A toothed belt and two pulleys run along the left side of a robot's forearm. They need a cover that keeps out dust, splashes and spatter.

- Datum: the wrist axis, x forward, z up, on the forearm's flat side face.
- That face is bounded by a 59 mm radius about the axis and, roughly, the points (−45, 62), (−226, 112), (−370, 112), (−434, 89), (−434, 20), (−232, 17) and (−95, −18).
- M4 threads at (−420, 34), (−366, 103), (−234, 103), (−275, 26.5), (−70, 59.5), (−85, −13) and (43.3, ±25).
- The pulleys, with their screws, stand 12.7 mm proud of the face. A gasket lifts the cover by 0.8 mm.
- The forearm brushes past fixtures, so nothing should catch.
- 400 a year; no press dies or metal moulds.

The cover must be a shallow dish with a curved outline. Pressing it from sheet would need a die, so I cast it in A356 in sand, rim up, and machine only the rim and the screw holes.

The dish is 17 mm high with 4 mm walls, which leaves 13 mm inside. The pulleys and their screws take 12.7 − 0.8 = 11.9 mm of that, so 1.1 mm stays free. The outline keeps 2 mm inside the edge of the forearm's face, and the outer edge is rounded to 7 mm so that it slides off a fixture.

Eight bosses, about 17 mm across, stand inside over the threads. Each is counterbored to 7.5 mm and leaves 4 mm under the screw head. The heads lie deep below the surface, and short screws do for a tall cover.

CAD program (build123d, mm):

```python
"""Left cover. The origin is on the wrist axis, at the rim, 0.8 mm off the forearm's face; x points forward, y down (the brief's -z) and z out from the face."""

import math
from functools import cache
from build123d import *

def plan(z):
    return Plane.XY.offset(z)


def facing(way, x=0, y=0, z=0):
    """A plane at that point whose normal is "+X", "-Y" and so on."""
    normal = [(1 if way[0] == "+" else -1) * (way[1] == axis) for axis in "XYZ"]
    return Plane((x, y, z), x_dir=(0, 1, 0) if way[1] == "X" else (1, 0, 0), z_dir=normal)


def polar(r, angle):
    return r * math.cos(math.radians(angle)), r * math.sin(math.radians(angle))


def rounded(corners, radius=None):
    """The arcs of an anticlockwise polygon with corners (x, y, radius), or (x, y) and one radius for all."""
    arcs = []
    for before, here, after in zip(corners[-1:] + corners[:-1], corners, corners[1:] + corners[:1]):
        r, point = radius or here[2], Vector(here[:2])
        a, b = (Vector(before[:2]) - point).normalized(), (Vector(after[:2]) - point).normalized()
        centre = point + (a + b) * (r / abs(a.cross(b).Z))
        arcs.append((centre.X, centre.Y, math.copysign(r, b.cross(a).Z)))
    return arcs


def lean(length):
    return abs(length) * math.tan(math.radians(DRAFT))


DRAFT = 1.5
CLEAR = {3: 3.4, 4: 4.5, 5: 5.5, 6: 6.6, 8: 9, 10: 11, 12: 13}
COVER = [(0, 0, 57), *rounded([(0, 57, 1), (-45, 60, 100), (-226, 110, 40), (-370, 110, 40), (-432, 88, 13), (-432, 22, 13), (-232, 19, 150), (-95, -16, 100), (-36, -45, 1)])[1:-1]]
COVER_H = 17
COVER_WALL = 4
COVER_EDGE = 7
COVER_GRIP = 4
COVER_COUNTERBORE = 7.5
COVER_SPOTS, COVER_NOSE_SPOTS = [(-420, 34), (-366, 103), (-234, 103), (-275, 26.5), (-70, 59.5), (-85, -13)], [polar(50, 30), polar(50, -30)]


def outline(arcs, inset=0):
    """The face inside arcs (centre x, centre y, radius) that are joined by their tangents, anticlockwise; a negative radius is hollow."""
    arcs = [(Vector(x, y), r - inset) for x, y, r in arcs]
    if len(arcs) == 1:
        return Face(Wire.make_circle(arcs[0][1], Plane(arcs[0][0])))
    runs, edges = [], []
    for (a, ra), (b, rb) in zip(arcs, arcs[1:] + arcs[:1]):
        normal = (b - a).normalized().rotate(Axis.Z, -math.degrees(math.acos((ra - rb) / (b - a).length)))
        runs.append((a + normal * ra, b + normal * rb))
    for (p, q), (following, _) in zip(runs, runs[1:] + runs[:1]):
        edges += [Edge.make_line(p, q), Edge.make_tangent_arc(q, q - p, following)]
    return Face(Wire(edges))


def drafted(view, arcs, parting, *ends, edge=0, inset=0, mode=Mode.ADD):
    """An extrusion from the parting to one end or two, with the foundry's draft and a rounded edge at each end."""
    body = Solid.make_loft([view(level) * outline(arcs, inset + lean(level - parting)).outer_wire() for level in sorted((parting, *ends))], ruled=True)
    for end in ends * bool(edge):
        body = body.fillet(edge, [rim for rim in body.edges() if abs(view(end).to_local_coords(rim.center()).Z) < 0.001])
    add(body, mode=mode)


def turned(section, plane=Plane.XY, angle=360, mode=Mode.ADD):
    """A revolve of corners (diameter, height) or (diameter, height, radius) about the plane's normal."""
    corners = [(plane.from_local_coords((d / 2, 0, h)), radius) for d, h, *radius in section]
    half = Face(Wire.make_polygon([corner for corner, _ in corners]))
    for corner, radius in corners:
        half = half.fillet_2d(*radius, half.vertices().sort_by_distance(corner)[:1]) if radius else half
    revolve(half, Axis(plane.origin, plane.z_dir), angle, mode=mode)


def pierce(spots, d, start, end, plane=Plane.XY):
    add([plane * Pos(x, y, start) * Solid.make_cylinder(d / 2, end - start) for x, y in spots], mode=Mode.SUBTRACT)


@cache
def cover_skin():
    """The left cover, lying on its rim."""
    with BuildPart() as skin:
        drafted(plan, COVER, -2, COVER_H, edge=COVER_EDGE)
        mirror(about=Plane.XZ, mode=Mode.REPLACE)
    return skin.part


@cache
def cover_core():
    with BuildPart() as core:
        drafted(plan, COVER, -2, -20, COVER_H - COVER_WALL, edge=COVER_EDGE - 3, inset=COVER_WALL)
        for x, y in COVER_SPOTS + COVER_NOSE_SPOTS:
            turned([(0, COVER_H), (18, COVER_H), (17, -2), (18, -25), (0, -25)], facing("+Z", x, y), mode=Mode.SUBTRACT)
        mirror(about=Plane.XZ, mode=Mode.REPLACE)
    return core.part


LEFT_COVER_SPOTS = [(x, -z) for x, z in COVER_SPOTS + COVER_NOSE_SPOTS]

with BuildPart() as cover:
    add(cover_skin())
    add(cover_core(), mode=Mode.SUBTRACT)
    split(bisect_by=Plane.XY)
    pierce(LEFT_COVER_SPOTS, CLEAR[4], 0, COVER_H)
    pierce(LEFT_COVER_SPOTS, COVER_COUNTERBORE, COVER_GRIP, COVER_H)

result = cover.part
```
